A user presses a pad on an instrument's side and the front door comes free. This part is pad and catch, turning on an upright axis; 1,500 are needed a year. Datum: that axis at mid-height; x outwards, y back, in mm.
- Bearings: open seats 3.9 wide, for journals at 16.8 to 20.1 above and below the middle. Ribs on the side panel close them at x = 1.9.
- Side panel: outer face x = 10.5, window 34.2 high, ending at y = 20.5.
- Fixed plate behind, at x = −2 and from y = −23.5 backwards, is the stop both ways.
- A coil spring of 5.3 bore stands on the plate at y = 12 and pushes outwards with about 5 N.
- The door's catch bar lies at x −9.5 to −7, across an opening 9.5 high. Its front face is at y = −24.5 at the outer end and leans 25° back towards the inside.
- The door must close by a push alone, and a pull must not open it.

A pull on the door presses the bar forwards on the nose, about 8 inside the axis and 25 ahead of it. On a square hook that would turn the nose out. The faces must lean more than arctan(8/25) = 18° to turn it in; at 25° a harder pull holds tighter.

The nose bites 1.7. Pressing the rear of the pad turns it 6°, until its rim meets the plate, and moves the nose out by 2.6. A 40° ramp on the front lets the closing door push it aside.

Acetal slides on the bar and in the seats without grease. Pad, nose and two 3.6 trunnions are one moulding with 1.8 walls, but 3.2 at the front and 4.1 where the nose stands. The pad is 33 high and lies 1.5 below the panel's face, so it isn't knocked. A rib behind the nose rests on the plate, and a small peg centres the spring.

CAD program (CadQuery, mm):

```python
"""Latch. A rocker on two trunnions: a push on the back of its pad draws the nose out of the door's loop.
The brief's datum lies at (162, 26, 100.5) here; the axes point the same ways."""

import math
import cadquery as cq

DRAFT = 1
RIB_DRAFT = 0.6
RIB = 1.5
LOOP_X = (152.5, 155)
LATCH_Z = 100.5
LATCH_AXIS = (162, 26)
LATCH_SEAT = 160
LATCH_H = 33
LATCH_FACE = 171
LATCH_WALL = 1.8
LATCH_Y, LATCH_BITE, LATCH_HOOK, TRUNNION_D, LATCH_SPRING_Y = (-2, 45), 1.7, 25, 3.6, 38  # nose and loop are undercut, so that a pull draws the rocker shut
NOSE_ROOT, NOSE_H = 156.5, 6


def block(x, y, z, draft=DRAFT, r=0):
    """A block raised from x[0] to x[1], narrowing on the way; r rounds the corners of its profile."""
    profile = cq.Sketch().rect(y[1] - y[0], z[1] - z[0])
    if r:
        profile = profile.vertices().fillet(r).reset()
    middle = (x[0], sum(y) / 2, sum(z) / 2)
    return cq.Workplane("YZ", origin=middle).placeSketch(profile).extrude(x[1] - x[0], taper=draft)


def about(middle, size):
    return middle - size / 2, middle + size / 2


(x, y), tip, (low, high) = LATCH_AXIS, LOOP_X[1] - LATCH_BITE, about(LATCH_Z, LATCH_H)
inside = LATCH_FACE - LATCH_WALL

pocket = block((x, inside), (1.2, LATCH_Y[1] - LATCH_WALL), (low + LATCH_WALL, high - LATCH_WALL))
pocket = pocket.edges("not <X").fillet(LATCH_WALL / 2)

latch = (
    block((x, LATCH_FACE), LATCH_Y, (low, high), r=1)
    .cut(pocket)
    .union(block((inside, x), about(4.5, RIB), (low + 1, high - 1), RIB_DRAFT))
    .union(block((x, LATCH_SEAT), about(4.5, 1.2), about(LATCH_Z, 16)))  # rests on the plate
)

spring_boss = (
    cq.Workplane("YZ", origin=(inside, LATCH_SPRING_Y, LATCH_Z))
    .circle(4.8 / 2)
    .extrude(-1.2, taper=10)
)
latch = latch.union(spring_boss)

for end, s in ((low, -1), (high, 1)):
    trunnion = (
        cq.Workplane("XY", origin=(x, y, end - s * (LATCH_WALL - 0.1)))
        .circle(TRUNNION_D / 2)
        .extrude(s * (LATCH_WALL - 0.1 + 3.3))
    )
    latch = latch.union(trunnion)

latch = latch.union(block((inside, x), (0, 2.25), about(LATCH_Z, 7.3)))
latch = latch.union(block((x, NOSE_ROOT), (-1.9, 2.1), about(LATCH_Z, 7)))


def back(u):
    return u, 1.1 + (LOOP_X[1] - u) * math.tan(math.radians(LATCH_HOOK))


nose = (
    cq.Workplane("XY", origin=(0, 0, LATCH_Z - NOSE_H / 2))
    .polyline([
        (NOSE_ROOT + 0.5, -1.8),
        back(NOSE_ROOT + 0.5),
        back(tip),
        (tip, back(tip)[1] - 0.5),
        (tip + 2.7, -1.75),  # the closing door rides over this 40 degree ramp
    ])
    .close()
    .extrude(NOSE_H)
)

result = latch.union(nose)
```
